- Supports one side of a truck's sloping operating console, a bent 3 mm steel sheet.
- Datum: forward from the front face of an upright steel plate behind the console; height from the shelf below.
- The console's underside rises from 217 forward at shelf height to 129 forward, 188 high. It bends there with a 27 mm inner radius, and from 109 forward, 203 high, slopes up to the upright plate at a height of 218.
- The shelf reaches 129 forward.
- The upright plate is 4 thick. Its back can be reached only above a height of 155.
- A person may lean on the console with 500 N, shared by its two sides.
- The console must lift off as a unit.
- 400 a year.

The sheet alone would flex under a hand, so each side gets an upright plate that fills the profile below it. It is cut from 8 mm mild steel S235, and its edge follows the console's slope, bend and top, where it is welded.

The straight foot stands on the shelf for 129 mm and passes a push on the console's top down directly. The front 88 mm overhang and carry the slope. Half of the 500 N, straight down at the foot's front end, tips the rib about the shelf's edge; the two screws at the rear then hold it down with 250 × 88 / 129 = 171 N, which is little for two M4.

The rear edge is flat against the upright plate. Two M4 threads, 10 mm deep, enter that edge at heights of 171 and 197, both above the 155 limit, so their screws go in from behind. The 8 mm thickness leaves 2 mm of steel on each side of an M4 thread. They are drilled after welding. With the screws out, console and ribs lift off together.

CAD program (CadQuery, mm):

```python
"""Console rib. Welded under each side of the console; stands on the shelf and is screwed to the upright plate behind it (ARCH).

The upright plate's front face is x = -1001, and forward is -x; the shelf's top is y = 1265; z runs through the rib's thickness.
"""

import math
import cadquery as cq

PITCH = {3: 0.5, 4: 0.7, 5: 0.8, 6: 1, 8: 1.25, 10: 1.5, 12: 1.75, 16: 2}
CORE = {3: 2.5, 4: 3.3, 5: 4.2, 6: 5, 8: 6.8, 10: 8.5, 12: 10.2, 16: 14}
ROOF_Y, ARCH_T = -997, 4
SHELF_T = 20
SHELF_Z = (830, 1245)
CONSOLE_AT = (-1245, 1214)
CONSOLE_LEAN = 25
CONSOLE_L = 265
CONSOLE_T = 3
CONSOLE_TURN = 57
CONSOLE_R = 27
RIB_T, RIB_SCREWS = 8, (1436, 1462)


def sin(a):
    return math.sin(math.radians(a))


def cos(a):
    return math.cos(math.radians(a))


def tapped(d, depth, point):
    """A blind thread along -x, drilled three pitches deeper and ending in the drill's point."""
    core = CORE[d]
    drilled = depth + 3 * PITCH[d]
    return (
        cq.Workplane("XY", origin=point)
        .moveTo(0, 0)
        .lineTo(0, d / 2)
        .lineTo(-depth, d / 2)
        .lineTo(-depth, core / 2)
        .lineTo(-drilled, core / 2)
        .lineTo(-drilled - 0.3 * core, 0)
        .close()
        .revolve(360, (0, 0, 0), (1, 0, 0))
    )


# The underside of the console's sheet: up the face, round the bend and back under the top.
heading = 90 - CONSOLE_LEAN
slope = heading - CONSOLE_TURN
chord = 2 * CONSOLE_R * sin(CONSOLE_TURN / 2)
edge = (CONSOLE_AT[0] + CONSOLE_T * sin(heading), CONSOLE_AT[1] - CONSOLE_T * cos(heading))
bend_start = (edge[0] + CONSOLE_L * cos(heading), edge[1] + CONSOLE_L * sin(heading))
bend_end = (
    bend_start[0] + chord * cos(heading - CONSOLE_TURN / 2),
    bend_start[1] + chord * sin(heading - CONSOLE_TURN / 2),
)

back = ROOF_Y - ARCH_T
foot = SHELF_Z[1] + SHELF_T
toe = (edge[0] + (foot - edge[1]) * sin(CONSOLE_LEAN) / cos(CONSOLE_LEAN), foot)
heel = (back, bend_end[1] + (back - bend_end[0]) * sin(slope) / cos(slope))

rib = (
    cq.Workplane("XY")
    .moveTo(*toe)
    .lineTo(*bend_start)
    .tangentArcPoint(bend_end, relative=False)
    .lineTo(*heel)
    .lineTo(back, foot)
    .close()
    .extrude(RIB_T)
)
for y in RIB_SCREWS:
    rib = rib.cut(tapped(4, 10, (back, y, RIB_T / 2)))

result = rib
```
